On a walking trainer's right ankle, a pivot and a torsion spring stand on the outer face of the lower leg's 10 mm thick aluminium bar, and need a guard against fingers, trouser legs and knocks. From the ankle axis and that face, the parts rise to 22.4 mm, and a moving stud sweeps out to 28 mm radius below the axis, 15° forward and 25° rearward. The bar's lower end is rounded to 28 mm radius about the axis, and the stud runs in a notch that is open at this edge. The steel stirrup that carries the stud passes 1 mm behind the bar. The bar has two M3 threads at 22 mm radius, one 125° from straight down toward the rear and the other opposite. At the shortest leg setting a guide comes down to 67 mm above the axis. The guard comes off for adjusting the ankle. 50 a year.

The stud's sweep and the spring's height fix the hollow: 57 mm across and 23.5 mm deep. With 2.5 mm walls that makes a cup 62 mm in diameter and 26 mm high. A 3 mm radius on its outer edge lets trouser cloth slide off.

A cup that stops at the bar's outer face doesn't keep fingers from the stud. From below a fingertip can enter the notch, where the gap beside the stud closes from 17 mm to 1 mm. So the cup's wall runs on 10 mm past that face, from 40° forward to 40° rearward of straight down. That covers the notch, clears the bar's edge by 0.5 mm and leaves 1 mm to the stirrup.

A hollow 22.5 mm deep would leave only 0.1 mm over the spring, while a powder print is good to about ±0.3 mm and the spring grows by up to 0.4 mm as it is wound. At 23.5 mm there is 1.1 mm over the spring, of which 0.4 mm remains at worst.

Two 9.5 mm bosses run down inside to the bar, clear of the stud's swing, and carry the screws' force. The screw heads sink 16 mm into them. M3 × 16 screws then pass 10 mm of plastic and reach 6 mm into the bar, and no head stands proud.

A tongue 26 mm wide and 5 mm thick runs up the bar to 62 mm above the axis, which stays 5 mm short of the guide. I print the cap in PA12 powder and paint it black; 50 a year is far too few for a mould.

The model, in build123d:

```python
"""Right ankle cap. Its origin lies on the ankle axis at the bar's outer face: X down the leg, Y forward, Z outward."""

import math
from build123d import *

UP, DOWN = (Align.CENTER, Align.CENTER, Align.MIN), (Align.CENTER, Align.CENTER, Align.MAX)
CLEAR = {2: 2.4, 2.5: 2.9, 3: 3.4, 4: 4.5, 5: 5.5, 6: 6.6, 8: 9}
WALL = 2.5
CAP_TAIL = (62, 26, 5)
DISC_D = 62
CAP_H = 26
CAP_SCREW_R = 22
CAP_SCREW_AT = 125
NOTCH_WALL = (10, 40)  # covers the stud's notch: length past the bar's outer face, and degrees to each side of straight down


def polar(r, angle):
    return r * math.cos(math.radians(angle)), r * math.sin(math.radians(angle))


def circle_of(r, count, start=0):
    return [polar(r, start + k * 360 / count) for k in range(count)]


def at_level(points, z):
    return Locations(*[(x, y, z) for x, y in points])


def bore(d, depth):
    Cylinder(d / 2, depth, align=DOWN, mode=Mode.SUBTRACT)


ANKLE_CAP_SCREWS = circle_of(CAP_SCREW_R, 2, CAP_SCREW_AT)
CAP_BOSS, CAP_SUNK = 9.5, 16


def hub_tail(size, z):
    """The tongue that runs up the leg from the cap, toward -X."""
    length, width, thick = size
    with BuildPart() as tail:
        with BuildSketch(Plane((-length / 2, 0, z))):
            RectangleRounded(length, width, 6)
        extrude(amount=thick)
    return tail.part


def make_left_ankle_cap():
    with BuildPart() as cap:
        Cylinder(DISC_D / 2, CAP_H, align=UP)
        fillet(cap.edges().group_by(Axis.Z)[-1], 3)
        add(hub_tail(CAP_TAIL, 0))
        Cylinder(DISC_D / 2 - WALL, CAP_H - WALL, align=UP, mode=Mode.SUBTRACT)
        length, half = NOTCH_WALL
        with BuildSketch():  # the wall runs on here, and keeps fingers out of the notch
            Circle(DISC_D / 2)
            Circle(DISC_D / 2 - WALL, mode=Mode.SUBTRACT)
            Polygon((0, 0), polar(DISC_D, -half), polar(DISC_D, half), align=None, mode=Mode.INTERSECT)
        extrude(amount=-length)
        with at_level(ANKLE_CAP_SCREWS, 0):
            Cylinder(CAP_BOSS / 2, CAP_H - 1, align=UP)
        with at_level(ANKLE_CAP_SCREWS, CAP_H):
            bore(CLEAR[3], CAP_H)
            bore(6.2, CAP_SUNK)
    return cap.part


part = make_left_ankle_cap()
plane = Plane.XZ

with BuildPart() as other:
    add(part)
    mirror(about=plane, mode=Mode.REPLACE)

result = other.part
```
